- Part of a worn suit that measures arm movement: the forearm's fixed half, from the elbow hinge to a sliding rod.
- Datum: elbow hinge axis, x toward the hand.
- Elbow: a tang 6 mm thick and 14 wide ends at x = 46.5, with 3.2 mm holes at x = 34 and 42 and 2 mm dowel holes at x = 38, 4 mm to each side. Two M3 × 16 screws go in parallel to the hinge axis, from the side away from the wearer's arm. At full bend the upper arm comes up to a plane through the axis, 16° from x.
- Rod: 10 mm. Its end moves between x = 53 and 113, and a 5 mm pin, 6 mm from that end, stands out toward the wearer's arm, to 7 mm from the centre line. Its length is set for each wearer, then held.
- Cuff: a collar of 18.4 mm bore slides outside. Its key, 24 × 4.6 mm and on the pin's side, reaches in to 7.5 mm from the centre line and slides on from the elbow end.
- Nothing beyond x = 153.
- 8 N m of bending. 40 a year.

The collar sets the outside at 18 mm. Turned from 6061 bar, with a 10.1 mm bore and a slot in one side, the section keeps a modulus of about 370 mm³, so 8 N m gives 22 MPa. Strength is no issue, and aluminium keeps the arm light.

The elbow end stays solid as far as x = 50, where the bore's drill point ends, and is slotted 6.05 mm wide for the tang, with dowel and screw holes. Its tip tapers to 16 mm at x = 29 to clear the bent upper arm.

One slot, 5.05 × 65 mm, gives the rod's pin its 60 mm of travel and stops its twist. The cuff's key uses the same slot, passing 0.5 mm above the pin. A keyway 1.8 mm deep lets the key in from the elbow end; the tang's screw then closes it.

The last 20 mm are turned down to 16 mm. An M3 hole there, at x = 139, takes the screw that locks the rod.

CAD program (build123d, mm):

```python
"""Forearm tube. The cuff's key runs in the guide slot and in a keyway out to the fork's end, which the tang's screw then closes."""

from build123d import *

FORE_STROKE = (-35, 25)
LEAD_IN = 0.3
DOWEL_PRESS = 0.02
CLOSE = {2: 2.2, 3: 3.2}
TANG_HOLES = (34, 42)
TANG_DOWEL, TANG_DOWELS = (2, 14), ((38, -4), (38, 4))  # pressed into the fork, they hold the tang's angle
FORK_D = 18
FORK_FROM = 29
FORK_SLOT_TO = 47
FORK_SLOT = 6.05
FORK_FLAT = 7
FORK_TIP = [(FORK_D / 2 - 1, FORK_FROM), (FORK_D / 2, FORK_FROM + 3)]  # tapered, so that the forks clear each other at a bent elbow
SMALL_PIN = (5, 10)
GUIDE_PLAY = 0.05
FORE_BORE, FORE_BORE_FROM, FORE_STEP, FORE_NOSE_D, FORE_TO = 10.1, 52, 124, 16, 146
FORE_GUIDE = 94
FORE_LOCK_AT = 139  # the screw here locks the forearm's length
CUFF_KEYWAY = 1.8
CUFF_WAY = (0, FORE_GUIDE + FORE_STROKE[0] - FORK_FROM)
UPWARD, DOWNWARD = (Align.CENTER, Align.CENTER, Align.MIN), (Align.CENTER, Align.CENTER, Align.MAX)


def half_section(points, axis=Axis.Z):
    """The face to revolve, from (radius, place along the axis)."""
    corners = [(r, 0, h) if axis == Axis.Z else (h, r, 0) for r, h in points]
    return Face(Wire.make_polygon(corners))


def pin_hole(d):
    """The reamed hole into which a dowel is pressed."""
    return round(d - DOWEL_PRESS, 2)


def fork_room():
    """The slot, flat, screw holes and dowel holes that take a tang."""
    with BuildPart(mode=Mode.PRIVATE) as room:
        add([slab(0, FORK_SLOT_TO, -FORK_SLOT / 2, FORK_SLOT / 2), slab(0, FORK_SLOT_TO, FORK_FLAT, FORK_D)])
        with Locations(*[(x, 0, 0) for x in TANG_HOLES]):
            Cylinder(CLOSE[3] / 2, FORK_D, align=UPWARD)
            Cylinder(3 / 2, FORK_D, align=DOWNWARD)
        with Locations(*TANG_DOWELS):
            Cylinder(pin_hole(TANG_DOWEL[0]) / 2, FORK_D)
    return room.part


def slab(x0, x1, z0, z1):
    """All of a piece's width between these planes."""
    return Solid.make_box(x1 - x0, 80, z1 - z0, Plane((x0, -40, z0)))


def guide_slot(centre, stroke, pin, play=GUIDE_PLAY):
    """The slot in which a telescope's guide pin runs: its flanks pass the twist on, its ends are the stops."""
    with BuildSketch(mode=Mode.PRIVATE) as slot:
        with Locations((centre + sum(stroke) / 2, 0)):
            SlotOverall(stroke[1] - stroke[0] + pin[0], pin[0] + play)
    return slot.sketch


r, nose, bore = FORK_D / 2, FORE_NOSE_D / 2, FORE_BORE / 2
with BuildPart() as tube:
    revolve(half_section([(0, FORK_FROM), *FORK_TIP, (r, FORE_STEP), (nose, FORE_STEP + 2), (nose, FORE_TO - LEAD_IN), (nose - LEAD_IN, FORE_TO),
                          (bore + LEAD_IN, FORE_TO), (bore, FORE_TO - LEAD_IN), (bore, FORE_BORE_FROM), (0, FORE_BORE_FROM - 1.8)], Axis.X), Axis.X)
    add(fork_room(), mode=Mode.SUBTRACT)
    extrude(guide_slot(FORE_GUIDE, FORE_STROKE, SMALL_PIN), FORK_D, dir=(0, 0, -1), mode=Mode.SUBTRACT)
    extrude(Pos(0, 0, -r) * guide_slot(FORK_FROM, CUFF_WAY, SMALL_PIN), CUFF_KEYWAY, dir=(0, 0, 1), mode=Mode.SUBTRACT)
    with Locations((FORE_LOCK_AT, 0, 0)):
        Cylinder(3 / 2, FORK_D, align=DOWNWARD, mode=Mode.SUBTRACT)

result = tube.part
```
